Two of our robot's linear stages are driven by a stepper whose shaft is the lead screw. We need the piece between the motor and the stage's extruded body.

Datum: the body's end face, at mid-width on its underside; z up, in mm. The body is 68 wide and 40 high. Its floor is 8.5 thick; its side walls are 7 thick above z = 24 and thinner below. The 8 mm screw runs at z = 31. The motor is 42.3 square, with a pilot 22 across and 2 high, and M3 threads 4.5 deep on a 31 square.

A lid, 34 wide and 2.5 thick, lies 1 above the body's top, at z = 41, and needs a seat 10 long beyond the body. Two M3 screws hold it there, 5 beyond the body at y = ±12. The moving saddle stops against your piece at y = ±18 to ±26, above z = 23.

A stalled motor gives at most 2π × 0.42 N m / 8 mm = 330 N along the screw. Two per machine, 400 a year.

The motor, centred at z = 31, reaches up to 52 mm, but the lid needs a seat at 41 mm. The plate is therefore stepped: 10 mm next to the body stop at 41 mm for the lid, and the 10 mm behind rise to 53 mm for the motor.

A 22.2 mm recess, 2.5 mm deep, takes the motor's pilot and centres the screw. The motor's four M3 screws enter from the body's side, in counterbores that leave 6.5 mm of metal. An M3 × 10 then goes 3.5 mm into the motor's 4.5 mm threads. In a stall at the stage's far end each carries 330 / 4 = 83 N.

Four more M3 screws go through to the body, into its floor and the thick part of its walls. They lie at y = ±30.5, 9 mm outside the motor, so a key reaches them with the motor fitted.

The saddle strikes solid metal between these holes. The plate is milled from aluminium and anodised black.

The model, in CadQuery:

```python
"""Motor plate."""

import cadquery as cq

PITCH = {2: 0.4, 2.5: 0.45, 3: 0.5, 4: 0.7, 5: 0.8, 8: 1.25}
CLEAR = {2: 2.4, 2.5: 2.9, 3: 3.4, 4: 4.5, 5: 5.5}
CAP_HEAD = {2: 3.8, 2.5: 4.5, 3: 5.5, 4: 7, 5: 8.5}


def both(size, middle=0):
    return middle - size, middle + size


STAGE_W = 68
STAGE_H = 41
SCREW_Z = 31
END_T = 10
MOTOR_PLATE_T = 20
MOTOR_PLATE_H = 53
MOTOR_PITCH = 31
LID_HOLE = 12
PORTS = [(y, z) for y in both(30.5) for z in (5, 34)]
GRIP = 6.5

plate = (
    cq.Workplane("XZ")
    .polyline(
        [
            (-MOTOR_PLATE_T, 0),
            (0, 0),
            (0, STAGE_H),
            (-END_T, STAGE_H),
            (-END_T, MOTOR_PLATE_H),
            (-MOTOR_PLATE_T, MOTOR_PLATE_H),
        ]
    )
    .close()
    .extrude(STAGE_W / 2, both=True)
)

# Motor boss recess and shaft hole, from the rear
plate = (
    plate.copyWorkplane(cq.Workplane("ZY", origin=(-MOTOR_PLATE_T, 0, SCREW_Z)))
    .pushPoints([(0, 0)])
    .cboreHole(10, 22.2, 2.5)
)

# Motor screws, from the front
plate = (
    plate.copyWorkplane(cq.Workplane("YZ", origin=(0, 0, SCREW_Z)))
    .rarray(MOTOR_PITCH, MOTOR_PITCH, 2, 2)
    .cboreHole(CLEAR[3], CAP_HEAD[3] + 0.6, MOTOR_PLATE_T - GRIP)
)

plate = plate.copyWorkplane(cq.Workplane("YZ")).pushPoints(PORTS).hole(CLEAR[3])

# Tapped lid holes: thread, then the tapping drill below it
plate = (
    plate.copyWorkplane(cq.Workplane("XY", origin=(0, 0, STAGE_H)))
    .pushPoints([(-END_T / 2, y) for y in both(LID_HOLE)])
    .cboreHole(3 - PITCH[3], 3, 6.5, depth=6.5 + 3 * PITCH[3])
)

result = plate
```
